This is the fixed core of a robot's wrist joint: it holds reducer, output bearing and motor on one axis. 15 a year.

Datum is the joint plane; plus is toward the motor.
- Link: 58 mm bore from +1.6, M3 screws all round at +6.
- Reducer ring: 40 mm across, 5 wide, from +2.5, six M2.5 screws on 35 mm. Its 28 mm cup reaches back to -14.7.
- Bearing, 35 x 46 x 5: from -9 to -14. A 3 mm nut, 35 x 0.75, clamps its inner ring.
- Lip seal: runs on 42 mm, just behind the plane.
- Motor can: 44 mm pilot, flange at +12, three M2.5 screws on 51 mm.
- The other half of the joint turns 0.3 mm behind the plane.

It bears 7 N m of torque and 6 N m of tilt. The reducer needs its parts closely in line.

Reducer, bearing and motor must share an axis, so one turned piece carries all their seats. I use 6061 aluminium, turned in two chuckings and then tapped. Splitting it would add a fit to the error.

On the motor side, the 40 mm gear seat and the 44 mm pilot bore are cut in the same chucking. Behind the plane, a 35 mm nose takes the bearing, with a shoulder 2.2 mm high in front and the nut's thread at its end. A 29.5 mm bore leaves 0.75 mm round the cup and 2.75 mm of wall in the nose.

The outside is 57.96 mm for the link's bore. A collar, 1.5 mm higher, stops against the link's mouth and sets the depth. It ends 0.3 mm from the joint plane. The 42 mm step behind it is the seal's running face.

At 7 N m each of the gear's six screws takes 7 / 0.0175 / 6 = 67 N. Six radial M3 threads hold the link.

The part in CadQuery (millimetres):

```python
"""Small housing."""

import math
import cadquery as cq

PITCH = {2: 0.4, 2.5: 0.45, 3: 0.5, 4: 0.7, 5: 0.8, 6: 1.0, 8: 1.25}  # ISO 261, coarse
LEAD = 0.4  # lead-in chamfer of seats and spigots
SHELL_PLAY = 0.04
SHELL_SCREWS = 6


class SMALL:
    d, mouth, screw_z, rim_z = 58, 1.6, 6, 12
    gear_d, gear_w, gear_pcd, gear_screw, cup_d = 40, 5, 35, (2.5, 10), 28  # size 11
    bearing, bearing_z, step_d, nut_h = (35, 46, 5), -9, 42, 3
    can_pilot, can_pcd = 44, 51


HALF_GAP, COLLAR, GEAR_Z, GEAR_SCREWS, CAN_SCREWS = 0.3, 1.5, 2.5, 6, 3
RIM_T = 3
CAN_ANGLE = 30


def polar(radius, angle):
    return radius * math.cos(math.radians(angle)), radius * math.sin(math.radians(angle))


def circle_of(pcd, count, start=0):
    return [polar(pcd / 2, start + 360 * k / count) for k in range(count)]


def thread_depth(d, engaged):
    """A blind thread runs two pitches past the screw's tip."""
    return round(engaged + 2 * PITCH[d], 1)


def tapped(body, z, spots, d, engaged):
    """Blind threads, with the tap drill's run-out below them."""
    depth = thread_depth(d, engaged)
    face = cq.Workplane("XY", origin=(0, 0, z))
    return (
        body.copyWorkplane(face).pushPoints(spots).hole(d, depth)
        .copyWorkplane(face).pushPoints(spots).hole(d - PITCH[d], depth + 2 * PITCH[d])
    )


def broken(corners):
    """An outline's points; a corner with a third number is chamfered by so much."""
    points = []
    for k, (a, b, *cut) in enumerate(corners):
        for other in (corners[k - 1], corners[(k + 1) % len(corners)]) if cut else ():
            share = cut[0] / math.hypot(other[0] - a, other[1] - b)
            points.append((a + (other[0] - a) * share, b + (other[1] - b) * share))
        points += [] if cut else [(a, b)]
    return points


def bearing_foot(a):
    return a.bearing_z - a.bearing[2]


def gear_holes(a):
    return circle_of(a.gear_pcd, GEAR_SCREWS, 30)


def can_holes(a):
    return circle_of(a.can_pcd, CAN_SCREWS, CAN_ANGLE)


def seat_r(a):
    """Outside of what goes into a shell."""
    return (a.d - SHELL_PLAY) / 2


def housing_section(a):
    """Shell seat with its collar, ring gear seat, and the nose that carries the output bearing's inner ring."""
    r, nose, room, end = seat_r(a), a.bearing[0] / 2, a.cup_d / 2 + 0.75, bearing_foot(a) - a.nut_h
    return [(room, end, 0.2), (nose, end, 0.5), (nose, a.bearing_z), (nose + 2.2, a.bearing_z), (nose + 2.2, a.bearing_z + 1), (a.step_d / 2, a.bearing_z + 1, 0.6),
            (a.step_d / 2, HALF_GAP), (r + COLLAR, HALF_GAP), (r + COLLAR, a.mouth), (r, a.mouth), (r, a.rim_z, LEAD), (a.can_pilot / 2, a.rim_z, LEAD),
            (a.can_pilot / 2, a.screw_z + 3), (a.gear_d / 2, a.screw_z + 3, LEAD), (a.gear_d / 2, GEAR_Z), (room, GEAR_Z, LEAD)]


a = SMALL

piece = cq.Workplane("XZ").polyline(broken(housing_section(a))).close().revolve(360, (0, 0, 0), (0, 1, 0))
piece = tapped(piece, GEAR_Z, gear_holes(a), a.gear_screw[0], a.gear_screw[1] - a.gear_w)
piece = tapped(piece, a.rim_z, can_holes(a), 2.5, 8 - RIM_T)

# Radial threads for a shell's screws
drill = cq.Workplane("YZ", origin=(a.d / 2, 0, a.screw_z)).circle(3 / 2).extrude(-((a.d - a.gear_d) / 2 + 0.5))
for k in range(SHELL_SCREWS):
    piece = piece.cut(drill.rotate((0, 0, 0), (0, 0, 1), 360 * k / SHELL_SCREWS))

result = piece
```
